An outdoor switchgear box has a swinging carrying handle on each end. Each handle is a bent Ø8 rod whose two tips point toward each other. Design the lug that holds one tip.

- The end wall is 3 mm stainless sheet. The rod's axis runs parallel to it, 10 mm off its face.
- The rod is straight for 17 mm from its tip; then its bend begins.
- The handle must swing freely, and cannot be sprung open to fit it.
- Load: a quarter of a 230 kg unit, so 600 N upward on each lug.
- Outdoors for life, with no paint to maintain.
- 2,400 a year.

The lug is a flat tab of 5 mm stainless 304, the same metal as the wall, so it can be welded on and pickled with the box. It is laser-cut, since the outline is all there is to make.

The hole is 8.5 mm, half a millimetre over the rod, so the handle swings. Since the handle can't be sprung open, the lugs are slid over its tips first and welded afterwards. Five millimetres fits easily on the 17 mm straight.

The tab is 20 mm high at the wall. 600 N at 10 mm gives 6,000 N mm on a section modulus of 5 × 20² / 6 = 333 mm³, or 18 MPa. The two outer corners are rounded to 9 mm, because hands reach in here. That still leaves 5.75 mm of metal beyond the hole.

CAD program (OpenSCAD, mm):

```openscad
// Carry lug. Its hole is the origin, and the box's end lies toward -x.

$fn = 96;

CARRY_D = 8;
CARRY_OUT = 10;
LUG_T = 5;

half = 10;
corner_r = 9;
eps = 0.01;

module outline() {
    hull() {
        translate([-CARRY_OUT, -half])
            square([CARRY_OUT, 2 * half]);
        for (y = [-1, 1])
            translate([half - corner_r, y * (half - corner_r)])
                circle(corner_r);
    }
}

difference() {
    linear_extrude(LUG_T)
        outline();
    translate([0, 0, -eps])
        cylinder(d = CARRY_D + 0.5, h = LUG_T + 2 * eps);
}
```
